The extraction robot needs a plate for its printed name on the front of its main beam. That face is flat, painted and 130 mm high. Measure from its lower left corner: the plate's centre belongs 63 mm to the right and 94 mm up. Below it, a round plug of 27 mm diameter is centred 59 mm to the right and 51 mm up. The moving head passes 5 mm in front of the face, so nothing may stand out that far. The beam is hollow; I don't want more holes in it. There is no load except a cloth with ethanol. We build 100 robots a year, one plate each.

The plate only has to give a flat field for print and keep clear of the head. I cut it by laser from 1.5 mm aluminium 5052 sheet, which needs no tool and takes paint. It leaves 3.5 mm to the passing head.

At 72 x 20 mm it has room for one line of lettering. Around its given centre it stays 27 mm from the beam's end and 19.5 mm above the plug's rim. It has no screw holes, because the beam should get none; the plain back is glued. The corners have a 1 mm radius, so that a cloth does not catch on them.

CAD program (build123d, mm):

```python
"""Name plate. The origin is the centre of its glued back; x runs to the right, y up and z out from the beam."""

from build123d import *

SKIN = 1.5


def both(half, middle=0):
    return middle - half, middle + half


def outline(*corners, mode=Mode.ADD):
    """A polygon of corners (u, v) or (u, v, radius)."""
    face = Face(Wire.make_polygon([corner[:2] for corner in corners]))
    for u, v, radius in (corner for corner in corners if len(corner) == 3):
        face = face.fillet_2d(radius, [face.vertices().sort_by_distance((u, v, 0))[0]])
    add(face, mode=mode)


def rect(us, vs, radius=0):
    return [(u, v, radius) if radius else (u, v) for u, v in ((us[0], vs[0]), (us[1], vs[0]), (us[1], vs[1]), (us[0], vs[1]))]


def prism(axis, span, corners, mode=Mode.ADD):
    """Sketches an outline (y z, x z or x y) and extrudes it over a span of the axis."""
    low, high = sorted(span)
    with BuildSketch({"X": Plane.YZ.offset(low), "Y": Plane.XZ.offset(-high), "Z": Plane.XY.offset(low)}[axis]) as section:
        outline(*corners)
    extrude(section.sketch, high - low, mode=mode)


def block(xs, ys, zs, radius=0, mode=Mode.ADD):
    prism("Z", zs, rect(xs, ys, radius), mode)


with BuildPart() as plate:
    block(both(36), both(10), (0, SKIN), 1)

result = plate.part
```
